Foot of an indoor robot, carrying its first axis. Datum: that axis and the mounting plane; x rearward, z up. 1,000 a year.

- Below: M20 threads at (±288, ±185), (±225, ±238); 16 mm dowels at (320, 235), (−320, −235)
- Reducer: 380 mm spigot down to z 201, flange at z 211, sixteen M12 on 427 mm from 11.25°; grease inlet needed
- Cable pipe: 100 mm sealed spigot, z 180–193; flange 136 mm, z 193–199; four M5 on 118 mm at 45°
- Connector box at x 314: M6 at y ±111, z 38 and 178; cable opening 190 × 110 mm at z 97; M6 earth screw at y −105, z 108
- Stop lever, 25 mm thick: 20 mm pivot along y at x 0, z 102, centred on y 252; rests 18° either side under 39 kN
- Loads: 11 kN m tilting, 9.8 kN m twisting
- Inside: cables loop within 350 mm
- Mastering gauge, which sets the first axis's zero: 6 mm reamed hole, 8 mm deep, radial at 135°, z 190

Tilting and twisting both run from a 427 mm screw circle out to the corner screws, so the body is a hollow cone that widens downward, with a wall of about 18 mm. Grey iron suits this stiff, thick-walled shape, and sand casting forms the cable room and rear tunnel with cores.

The foot plate is 690 × 550 × 35 mm. A relief 360 mm wide and 10 mm deep keeps its middle off the mounting face, so the ends bear. Behind, the plate is cut back to clear the connector box.

A solid ring, 452 mm across, gives the M12 threads their depth. The reducer's bore starts with a long 30° lead-in for its O-ring, and so does the pipe's.

The stop lever gets its own cast case. Its slot is 27 mm wide, 2 mm more than the lever, and the slot's sloping ends take the blow along the lever's side. A drain keeps the pocket dry. A drilled passage leads grease up into the reducer's seat.

The model, in build123d:

```python
"""Base."""

import math
from typing import NamedTuple
from build123d import *

class Turned(NamedTuple):
    """A round piece about z: from start, steps of (diameter, up to z); grooves are (diameter, from, to); lead chamfers its ends."""
    start: float
    outside: list
    inside: list = []
    grooves: list = []
    edge: float = 0.5
    lead: float = 0
    bore_grooves: list = []

    @property
    def end(self):
        return self.outside[-1][1]


class Bolts(NamedTuple):
    """Screws on the joint face `at`, whose z points to the heads; these bear grip above it, sunk in counterbores."""
    name: str
    at: Location
    points: list
    size: int
    length: int
    grip: float
    sunk: float = 0
    norm: str = "ISO4762"
    washer: tuple = (0, 0, 0)  # bore, outside, thickness

    @property
    def head(self):
        return self.grip + self.washer[2]


class Holes(NamedTuple):
    """Like holes that go down from their mouths; counterbores (diameter, depth) rise from there."""
    mouths: list
    d: float
    depth: float
    blind: bool = False
    tap: int = 0
    tap_depth: float = 0
    counterbore: tuple = ()
    countersink: float = 0
    reamed: bool = False


Reducer = NamedTuple("Reducer", [(size, float) for size in "rim spigot carrier front seat back motor".split()])
AXES = {"+x": (1, 0, 0), "-x": (-1, 0, 0), "+y": (0, 1, 0), "-y": (0, -1, 0), "+z": (0, 0, 1), "-z": (0, 0, -1)}


def way(axis, x=0, y=0, z=0):
    """A frame at (x, y, z) whose own z points along the axis."""
    return Plane((x, y, z), AXES["+y" if "x" in axis else "+x"], AXES[axis]).location


def polar(radius, angle, x=0, y=0):
    return x + radius * math.cos(math.radians(angle)), y + radius * math.sin(math.radians(angle))


def circle_of(count, diameter, first=0):
    return [polar(diameter / 2, first + k * 360 / count) for k in range(count)]


def corners(*points):
    """Each point, mirrored into all four quarters."""
    return [(sx * x, sy * y) for x, y in points for sx, sy in ((1, 1), (-1, 1), (-1, -1), (1, -1))]


MILLED_PILOT = 0.08
DRAFT, LEAD_IN = 1.5, 0.5
RAMP, RAMP_ANGLE = 2.5, 30  # the long lead-in of a bore that an O-ring or a hidden bearing enters
PITCH = {3: 0.5, 4: 0.7, 5: 0.8, 6: 1, 8: 1.25, 10: 1.5, 12: 1.75, 16: 2, 20: 2.5, 24: 3}
CLEARANCE = {3: 3.4, 4: 4.5, 5: 5.5, 6: 6.6, 8: 9, 10: 11, 12: 13.5, 16: 17.5, 20: 24}
HEAD = {3: 5.5, 4: 7, 5: 8.5, 6: 10, 8: 13, 10: 16, 12: 18, 16: 24, 20: 30}  # ISO 4762
SUNK_HEAD = 2.24  # ISO 10642, in diameters
PEDESTAL_H, SHOULDER_OUT, SHOULDER_UP = 660, 312, 670
ARM_L, ELBOW_UP, FOREARM_L, FLANGE_OUT = 1075, 225, 1280, 215
FOOT = Pos(0, 0, PEDESTAL_H)
SHOULDER = FOOT * Pos(-SHOULDER_OUT, 0, SHOULDER_UP)
ELBOW = SHOULDER * Pos(0, 0, ARM_L)
WRIST = ELBOW * Pos(-FOREARM_L, 0, ELBOW_UP)
REARWARD, FORWARD, FAR_SIDE, NEAR_SIDE = (WRIST * way(axis) for axis in ("+x", "-x", "+y", "-y"))
BASE_DOWEL, BASE_DOWELS = (16, 40), [(320, 235), (-320, -235)]
BASE_L, BASE_W, BASE_PLATE, BASE_CORNER = 690, 550, 35, 28
BASE_RELIEF = (360, 10)
BASE_CONE = [(0, 35), (266, 35), (262, 48), (190, 164), (0, 164)]
BASE_NECK, BASE_TOP, J1_RIM = 164, 211, 452
BASE_ROOM = [(0, 0), (232, 0), (232, 62), (172, 160), (150, 176), (0, 176)]
TUNNEL_END, TUNNEL_W = 314, 250
TUNNEL = [(100, 20, 0), (TUNNEL_END, 20, 0), (TUNNEL_END, 205, 0), (283, 205, 0), (255, 184, -15), (100, 169, 0)]
TUNNEL_WINDOW, WINDOW_UP = (190, 110, 15), 97
J1_SPIGOT, J1_FLOOR = 380, 199
BOX_W = 380
BOX_GASKET = (1.5, 1.2)
BOX = FOOT * way("+x", TUNNEL_END + BOX_GASKET[1], 0, 108)
BOX_POSTS = corners((111, 70))
BOND_AT = (-105, 0)
J2_REDUCER = Reducer(rim=370, spigot=316, carrier=280, front=25, seat=65, back=125, motor=160)
J3_REDUCER = Reducer(rim=325, spigot=272, carrier=240, front=22, seat=52, back=115, motor=154)
J2_FACE, J3_FACE = -45, -170  # the carriers' faces, across the arm
J2_OUT, J3_OUT = SHOULDER * way("+y", y=J2_FACE), ELBOW * way("+y", y=J3_FACE)
J2_MOTOR = J2_OUT * Pos(0, 0, J2_REDUCER.motor)
J3_MOTOR = J3_OUT * Pos(0, 0, J3_REDUCER.motor)
STOP_R = 252
LEVER_R = 28
LEVER_SWING = 18
LEVER_UP = 102
LEVER_AXIS = FOOT * way("-y", 0, STOP_R, LEVER_UP)
LEVER_CASE_L, LEVER_CASE_Y, LEVER_CASE_TOP, LEVER_SLOT = 190, (180, 285), 205, 27
LEVER_PIN, LEVER_PIN_AT = (20, 60), FOOT * way("+y", 0, LEVER_CASE_Y[1], LEVER_UP)
TURRET_D = 532
ARM_OUTLINE = [(0, 0, 186), (310, 312, -250), (508, 715, -450), (0, ARM_L, 162), (2801, 585, 3000), (1301, 330, 1500)]
ELBOW_D = 332
J3_PAD_H = 6
CASE_FACE = 1040
GEAR_CASE_BORE = 150
FOREARM_FRONT = 285
FOREARM_D = 144
FOREARM_SPIGOT = GEAR_CASE_BORE - MILLED_PILOT
FOREARM = [(113, FOREARM_FRONT), (113, 316), (97, 316), (FOREARM_D / 2, 361), (FOREARM_D / 2, 955), (96, 1018), (140, 1018),
           (140, CASE_FACE), (FOREARM_SPIGOT / 2, CASE_FACE), (FOREARM_SPIGOT / 2, 1045.5), (FOREARM_SPIGOT / 2 - LEAD_IN, 1046)]
J4_FLOOR = 308
WRIST_FLANGE = (180, 195, 232)
WRIST_DISC = (180, 36, 60)
DRUM_D = 224
DRUM_Y = (64, 94)
DRUM_CAP = Turned(118, [(DRUM_D, 136)], [(170, 128), (0, 136)], edge=1)
J6_RIM = 184
J6_FACE = 195
TOOL_FLANGE = Turned(J6_FACE, [(160, FLANGE_OUT)], [(50, 207), (80, FLANGE_OUT)], [(157, 200, 203)])  # ISO 9409-1-125-6-M10
BASE_BOLTS = Bolts("Base screw", FOOT, corners((288, 185), (225, 238)), 20, 70, 33, 2, washer=(21, 44, 8))
PIPE_BOLTS = Bolts("Pipe screw", FOOT * Pos(0, 0, 193), circle_of(4, 118, 45), 5, 14, 6, norm="ISO10642")
J1_CASE_BOLTS = Bolts("J1 case screw", FOOT * Pos(0, 0, BASE_TOP), circle_of(16, 427, 11.25), 12, 70, 50, 16)
EARTHING = {"norm": "ISO7380", "washer": (6.4, 11, 0.7)}  # toothed washers bite through the coats
BASE_BOND = Bolts("Base bonding screw", BOX * Pos(0, 0, -BOX_GASKET[1]), [BOND_AT], 6, 12, 0, **EARTHING)
NIPPLES = [FOOT * Rot(0, 0, 45) * way("+x", J1_RIM / 2, 0, 187), J2_MOTOR * Pos(-125, 0), J3_MOTOR * Pos(112, 0, -J3_PAD_H),
           REARWARD * way("+x", 128, 0, 1086), REARWARD * way("+x", FOREARM[0][0], 0, J4_FLOOR), FAR_SIDE * Pos(0, 0, DRUM_CAP.end),
           WRIST * way("+y", -128, DRUM_Y[1])]
ZERO_HOLE = (6, 8)
ZEROS = {"J1": [FOOT * Rot(0, 0, 135) * way("+x", d / 2, 0, z) for d, z in ((J1_RIM, 190), (TURRET_D, 320))],
         "J2": [SHOULDER * way("-x", -ARM_OUTLINE[0][2], y) for y in (45, -75)],
         "J3": [ELBOW * way("+x", r, y) for r, y in ((ARM_OUTLINE[3][2], -200), (ELBOW_D / 2, -100))],
         "J4": [REARWARD * way("-y", 0, -r, z) for r, z in ((FOREARM[0][0], 300), (WRIST_FLANGE[0] / 2, 214))],
         "J5": [WRIST * Pos(0, y, d / 2) for d, y in ((WRIST_DISC[0], 53), (DRUM_D, 79))],
         "J6": [WRIST * Pos(-x, 0, d / 2) for d, x in ((J6_RIM, 139.5), (TOOL_FLANGE.outside[0][0], 209))]}
HERE = Location()
CUT = Mode.SUBTRACT


def outline(rounds, inset=0):
    """Tangents and arcs, anticlockwise round (x, y, radius): a negative radius is hollow, none is a corner."""
    rounds = [(x, y, (r[0] if r else 0)) for x, y, *r in rounds]
    rounds = [(x, y, r - inset if r else 0) for x, y, r in rounds]
    normals = [math.degrees(math.atan2(b[1] - a[1], b[0] - a[0]) + math.asin((a[2] - b[2]) / math.dist(a[:2], b[:2]))) - 90
               for a, b in zip(rounds, rounds[1:] + rounds[:1])]
    rim = []
    for k, (x, y, r) in enumerate(rounds):
        next_x, next_y, next_r = rounds[(k + 1) % len(rounds)]
        if r:
            swept = (normals[k] - normals[k - 1]) % math.copysign(360, r)
            rim.append(Edge.make_three_point_arc(*(polar(r, normals[k - 1] + share * swept, x, y) for share in (0, 0.5, 1))))
        rim.append(Edge.make_line(polar(r, normals[k], x, y), polar(next_r, normals[k], next_x, next_y)))
    with BuildSketch() as sketch:
        make_face(rim)
    return sketch.sketch


def oblong(length, width, radius=0, at=(0, 0)):
    with BuildSketch() as sketch:
        with Locations(at):
            RectangleRounded(length, width, radius) if radius else Rectangle(length, width)
    return sketch.sketch


def discs(diameter, *points):
    with BuildSketch() as sketch:
        with Locations(*(points or [(0, 0)])):
            Circle(diameter / 2)
    return sketch.sketch


def pad(sketch, start, end, at=HERE, mode=Mode.ADD, taper=0):
    """A sketch, extruded from start to end along the z of a frame."""
    extrude(at * Pos(0, 0, start) * sketch, abs(end - start), dir=at.z_axis.direction * math.copysign(1, end - start), taper=taper,
            mode=mode)


def across(sketch, y0, y1, mode=Mode.ADD, taper=0):
    """A side view (x, z), extruded from y0 to y1."""
    pad(sketch, -y0, -y1, way("-y"), mode, taper)


def spin(points, at=HERE, mode=Mode.ADD):
    """A section of (radius, z), revolved about the z of a frame."""
    revolve(at * Plane.XZ.location * outline(points), at.z_axis, mode=mode)


def seat(at, diameter, depth, ramp=0):
    """A bored seat that goes down from a frame, with its lead-in."""
    flare = ramp * math.tan(math.radians(RAMP_ANGLE)) or LEAD_IN
    spin([(0, -depth), (diameter / 2, -depth), (diameter / 2, -(ramp or LEAD_IN)), (diameter / 2 + flare, 0), (0, 0)], at, CUT)


def spots(bolts, place=HERE, up=0):
    """A frame at each screw, as the piece at that place sees it."""
    return [place.inverse() * bolts.at * Pos(x, y, up) for x, y in bolts.points]


def clear(bolts, place, spot_face=0):
    """The holes of the piece that the screws pass through."""
    return Holes(spots(bolts, place, bolts.grip), CLEARANCE[bolts.size], bolts.grip,
                 countersink=SUNK_HEAD * bolts.size * (bolts.norm == "ISO10642"),
                 counterbore=(spot_face or HEAD[bolts.size] + 2, bolts.sunk) if bolts.sunk else ())


def threaded(mouths, size, depth, through=False, place=HERE):
    return Holes([place.inverse() * at for at in mouths], round(size - PITCH[size], 2), depth + 2 * PITCH[size] * (not through),
                 not through, size, depth)


def tapped(bolts, place, through=0):
    """The holes of the piece that the screws go into: blind, or through that thickness."""
    return threaded(spots(bolts, place), bolts.size, through or bolts.length - bolts.head + math.ceil(1.5 * PITCH[bolts.size]),
                    bool(through))


def port(mouths, place, depth):
    """Grease passages, tapped M8 at the mouth."""
    return threaded(mouths, 8, depth, True, place)._replace(tap_depth=min(depth, 12))


def zero_holes(place, *mouths):
    return Holes([place.inverse() * at for at in mouths], *ZERO_HOLE, blind=True, reamed=True)


def drill(*sets):
    cutters = []
    for holes in sets:
        r = holes.d / 2
        section = [(0, -holes.depth - holes.blind * r * math.tan(math.radians(31))), (r, -holes.depth)]
        if holes.tap:
            section += [(r, -holes.tap_depth)] * (holes.tap_depth < holes.depth) + [(holes.tap / 2, -holes.tap_depth), (holes.tap / 2, 0),
                                                                                    (0, 0)]
        elif holes.countersink:
            section += [(r, r - holes.countersink / 2), (holes.countersink / 2, 0), (0, 0)]
        elif holes.counterbore:
            section += [(r, 0), (holes.counterbore[0] / 2, 0), (holes.counterbore[0] / 2, holes.counterbore[1]), (0, holes.counterbore[1])]
        else:
            section += [(r, 0), (0, 0)]
        with BuildPart() as cutter:
            spin(section)
        cutters += [at * cutter.part for at in holes.mouths]
    if cutters:
        add(cutters, mode=CUT)


BASE_SEATS = [(Pos(0, 0, BASE_TOP), J1_SPIGOT, BASE_TOP - J1_FLOOR, RAMP), (Pos(0, 0, J1_FLOOR), 138, 6),
              (Pos(0, 0, J1_FLOOR - 6), 100, 18, RAMP)]
BASE_HOLES = [clear(BASE_BOLTS, FOOT, 48), tapped(J1_CASE_BOLTS, FOOT), tapped(PIPE_BOLTS, FOOT),
              threaded([BOX * Pos(*p) for p in BOX_POSTS], 6, 14, place=FOOT), tapped(BASE_BOND, FOOT),
              Holes([Pos(x, y, BASE_PLATE) for x, y in BASE_DOWELS], BASE_DOWEL[0], BASE_PLATE, reamed=True),
              port(NIPPLES[:1], FOOT, 60)._replace(blind=True), Holes([Pos(*polar(170, 45), J1_FLOOR)], 6, 11, blind=True),
              Holes([FOOT.inverse() * LEVER_PIN_AT], LEVER_PIN[0], LEVER_PIN[1] + 1, blind=True, reamed=True),
              Holes([FOOT.inverse() * LEVER_PIN_AT * Pos(0, LEVER_R + 1)], 8, LEVER_CASE_Y[1] - STOP_R, blind=True),  # the pocket's drain
              zero_holes(FOOT, ZEROS["J1"][0])]


def lever_pocket():
    """The lever lies flat against one end or the other."""
    height, swing = LEVER_CASE_TOP - LEVER_UP, math.radians(LEVER_SWING)
    mouth = LEVER_R / math.cos(swing) + height * math.tan(swing)
    return outline([(0, 0, LEVER_R), (mouth, height), (-mouth, height)]) + discs(2 * LEVER_R + 8)


def base_casting():
    with BuildPart() as base:
        with BuildSketch():
            Rectangle(BASE_L, BASE_W)
            chamfer(vertices(), BASE_CORNER)
            with Locations((TUNNEL_END, 0)):
                Rectangle(BASE_L, BOX_W + 12, align=(Align.MIN, Align.CENTER), mode=CUT)
        extrude(amount=BASE_PLATE)
        pad(oblong(BASE_RELIEF[0], BASE_W), 0, BASE_RELIEF[1], mode=CUT)
        spin(BASE_CONE)
        pad(discs(J1_RIM), BASE_NECK, BASE_TOP, taper=DRAFT)
        across(outline(TUNNEL), -TUNNEL_W / 2, TUNNEL_W / 2)
        across(oblong(LEVER_CASE_L, LEVER_CASE_TOP - BASE_RELIEF[1], 8, (0, (LEVER_CASE_TOP + BASE_RELIEF[1]) / 2)), *LEVER_CASE_Y)
        pad(lever_pocket(), -LEVER_SLOT / 2, LEVER_SLOT / 2, FOOT.inverse() * LEVER_AXIS, CUT)
        spin(BASE_ROOM, mode=CUT)
        pad(oblong(*TUNNEL_WINDOW), 0, TUNNEL_END, way("+x", z=WINDOW_UP), CUT)
    return base.part


casting = base_casting()
seats = BASE_SEATS
holes = BASE_HOLES

with BuildPart() as piece:
    add(casting)
    for sizes in seats:
        seat(*sizes)
    drill(*holes)

result = piece.part
```
